Behind the right drive wheel of a robotic mower there is an open corner where wet grass packs. This piece fills it and holds a scraper for the tyre. Datum: ground under the middle of the axle; x right, y forward, z up, in mm.

The tub's walls stand at about x=126 and y=−100 there, with an 11 mm corner radius. Its underside is at z=53 and has holes cored for 4.2 mm screws at (110,−72) and (110,−95). A guard plate lies below, top at z=44.

The wheel turns about y=0, z=112, with a radius of 112, between x=155 and 195. Screw heads on its inner side reach x=152.5.

The scraper is a flat strip, 4.4 thick, underside at z=60.5, with a screw hole at (140,−128). It runs out past x=159 to the tyre. A jammed sod can load its tip with 45 N, up or down. Quantity: 12,000 a year.

Stones, sods and sun are the worst that this piece meets, so glass-filled polypropylene is enough, in a UV-stabilised grade, since the plain one turns brittle in the sun, injection moulded as a 3 mm shell open below.

A foot reaches under the tub to the two screws. It is 5.5 mm thick, with the heads sunk 2.5 mm, which keeps them clear of the guard plate.

The side wall at x=150 passes 2.5 mm inside the wheel's screw heads. Behind the tyre the front face stands at y=−121. At the top, z=76, the tyre reaches back to y=−106, so 15 mm stay open for grass to fall through.

The scraper lies in a slot of its own thickness that starts at x=159. The walls above and below the slot take the 45 N, so the screw only keeps the strip in place. That screw enters a boss from below, and its hole stops 1.6 mm under the top face. The top slopes down outward, and a cove runs up to the tub's corner.

CAD program (CadQuery, mm):

```python
"""Right corner."""

import math
import cadquery as cq

WALL = 3
COVE = WALL / 2  # radius in the inside corners between the walls of mouldings
DRAFT = 1
TUB_X = 127
TUB_REAR_Y = -101.5
TUB_R = 12
WELL_Z = 53
CORNER_SCREWS = [(110, -72), (110, -95)]
FOOT_T = 3
CORNER_X, CORNER_Y, CORNER_Z, CORNER_FOOT_T = (119, 150, 180), (-140, -121, -60), 76, 5.5
SCRAPER_X, SCRAPER_Z, SCRAPER_T, SCRAPER_AT = 159, 60.5, 4.4, (140, -128)


def tan(angle):
    return math.tan(math.radians(angle))


def rectangle(u0, u1, v0, v1):
    return [(u0, v0), (u1, v0), (u1, v1), (u0, v1)]


def outline_edges(corners, inset=0.0, z=0.0):
    """Lines and arcs through counter-clockwise corners (u, v) or (u, v, radius), moved inward by inset."""
    points = [cq.Vector(c[0], c[1], z) for c in corners]
    arcs = []
    for k, point in enumerate(points):
        a, b = (point - points[k - 1]).normalized(), (points[(k + 1) % len(points)] - point).normalized()
        corner = point + cq.Vector(-a.y - b.y, a.x + b.x, 0) * (inset / (1 + a.dot(b)))
        if len(corners[k]) < 3:
            arcs.append((corner, None, corner))
            continue
        radius = corners[k][2] - inset * math.copysign(1, a.cross(b).z)
        half = a.getAngle(b) / 2
        reach, rise = radius * math.tan(half), radius / math.cos(half) - radius
        arcs.append((corner - a * reach, corner + (b - a).normalized() * rise, corner + b * reach))
    edges = []
    for (start, middle, end), following in zip(arcs, arcs[1:] + arcs[:1]):
        if middle is not None:
            edges.append(cq.Edge.makeThreePointArc(start, middle, end))
        edges.append(cq.Edge.makeLine(end, following[0]))
    return edges


def face_of(edges):
    return cq.Face.makeFromWires(cq.Wire.assembleEdges(edges))


def polygon_face(*points):
    return cq.Face.makeFromWires(cq.Wire.makePolygon(points, close=True))


def drafted(corners, start, end, draft=DRAFT, plane="XY", inset=0.0):
    """An extrusion along the plane's normal that has its size at start and narrows toward end."""
    place = cq.Location(cq.Plane.named(plane))
    near = outline_edges(corners, inset, start)
    if not draft:
        return cq.Solid.extrudeLinear(face_of(near), cq.Vector(0, 0, end - start)).moved(place)
    far = outline_edges(corners, inset + abs(end - start) * tan(draft), end)
    faces = [face_of(near), face_of(far)]
    for a, b in zip(near, far):
        a0, b0 = a.startPoint(), b.startPoint()
        if a.geomType() == "LINE":
            faces.append(polygon_face(a0, a.endPoint(), b.endPoint(), b0))
        else:  # the conical side of a wedge about the corner's axis
            center = a.arcCenter()
            axis = (a0 - center).cross(a.tangentAt(0))
            angle = math.degrees(a.Length() / a.radius())
            wedge = cq.Solid.revolve(polygon_face(center, a0, b0, b.arcCenter()), angle, center, center + axis)
            faces += [face for face in wedge.Faces() if face.geomType() == "CONE"]
    return cq.Solid.makeSolid(cq.Shell.makeShell(faces)).moved(place)


def peg(d, start, end, at=(0, 0), draft=DRAFT):
    """A round boss or hole that has its diameter at start and narrows toward end."""
    length = abs(end - start)
    return cq.Solid.makeCone(d / 2, d / 2 - length * tan(draft), length, cq.Vector(at[0], at[1], start),
                             cq.Vector(0, 0, math.copysign(1, end - start)))


def pilot(screw, start, end, at):
    """The cored hole for a thread-forming screw."""
    return peg(round(0.79 * screw, 1), start, end, at, 0.5)


REAR = "XZ"  # x and z as seen from behind; its normal points rearward


def corner_body(depth):
    """The corner piece's outside, or its hollow at the given depth, with the upper rim rounded."""
    (x0, x1, x2), (y0, y1, y2), foot = CORNER_X, CORNER_Y, WELL_Z - FOOT_T
    plan = [(x0, y0, 6), (x2 - 14, y0, 14), (x2 + 4, y1, 3), (x1, y1, 3), (x1, y2 - 2, 7), (TUB_X - 0.5, y2, 3), (TUB_X - 0.5, TUB_REAR_Y + 7, 5),
            (x0, TUB_REAR_Y - 0.5, 4)]
    if depth:  # the hollow's corners stay round
        plan = [(x, y, r if (x, y) == (x1, y1) else max(r, depth + 2.2)) for x, y, r in plan]
    above = [(x0 - 9, CORNER_Z), (x2 - 16, CORNER_Z, 30), (x2 + 9, CORNER_Z - 8), (x2 + 9, 90), (x0 - 9, 90)]
    body = cq.Workplane(obj=drafted(plan, foot - depth, CORNER_Z + 5, inset=depth)).cut(drafted(above, 50, 150, 0, REAR, -depth))

    def on_rim(edge):
        # the lines across the top, where it bends down to the tip, are not part of the rim
        across = abs(edge.startPoint().x - edge.endPoint().x) < 1e-6 and edge.Center().x > x1
        return edge.BoundingBox().zmin > SCRAPER_Z and not across

    return body.edges().filter(on_rim).fillet(COVE if depth else 2)


def scraper_slot(length=30):
    return drafted(rectangle(-150, CORNER_Y[1] + 4, SCRAPER_Z, SCRAPER_Z + SCRAPER_T), SCRAPER_X, SCRAPER_X + length, -0.5, "YZ", -0.04)


def corner_blend():
    """The cove in which a corner piece runs up to the tub's corner."""
    r = TUB_R
    center = cq.Vector(TUB_X - r, TUB_REAR_Y + r, 0)
    cove = face_of(outline_edges([(r + 0.9, CORNER_Z - 0.5), (r + 8, CORNER_Z - 0.5), (r + 8, CORNER_Z + 0.6), (r + 2.5, CORNER_Z + 1, 4.5),
                                  (r + 2.2, CORNER_Z + 6), (r + 1, CORNER_Z + 6)]))
    cove = cove.moved(cq.Location(cq.Plane.named(REAR, center.toTuple())))
    bend = cq.Solid.revolve(cove, 62, center, center - cq.Vector(0, 0, 1))
    return bend.fuse(cq.Solid.extrudeLinear(cove, cq.Vector(0, 22, 0)))


def corner_chin():
    """What lies under a corner piece's tip, which is rounded below as it is above."""
    (x0, _, x2), foot = CORNER_X, WELL_Z - FOOT_T
    return drafted([(x0 + 20, foot), (x2 - 16, foot, 30), (x2 + 9, foot + 8), (x2 + 9, 30), (x0 + 20, 30)], 110, 150, 0, REAR)


foot = WELL_Z - FOOT_T
corner = corner_body(0).union(cq.Workplane(obj=corner_blend()))
for z, draft in ((WELL_Z, 0), (WELL_Z - CORNER_FOOT_T, DRAFT)):  # the foot under the tub
    corner = corner.union(cq.Workplane(obj=drafted(rectangle(100, TUB_X + 2, -100.6, -66), foot, z, draft)))
corner = corner.cut(corner_body(WALL)).cut(corner_chin())
for at in CORNER_SCREWS:
    corner = corner.cut(peg(8.4, foot, foot - 5, at, -DRAFT))
corner = corner.union(cq.Workplane(obj=peg(8.6, CORNER_Z - 1, SCRAPER_Z + SCRAPER_T, SCRAPER_AT)))
corner = corner.cut(scraper_slot()).cut(pilot(4.2, SCRAPER_Z, CORNER_Z - 1.6, SCRAPER_AT))
corner = corner.cut(cq.Workplane("XY", origin=(0, 0, 40)).pushPoints(CORNER_SCREWS).circle(4.6 / 2).extrude(WELL_Z + 1 - 40))

result = corner
```
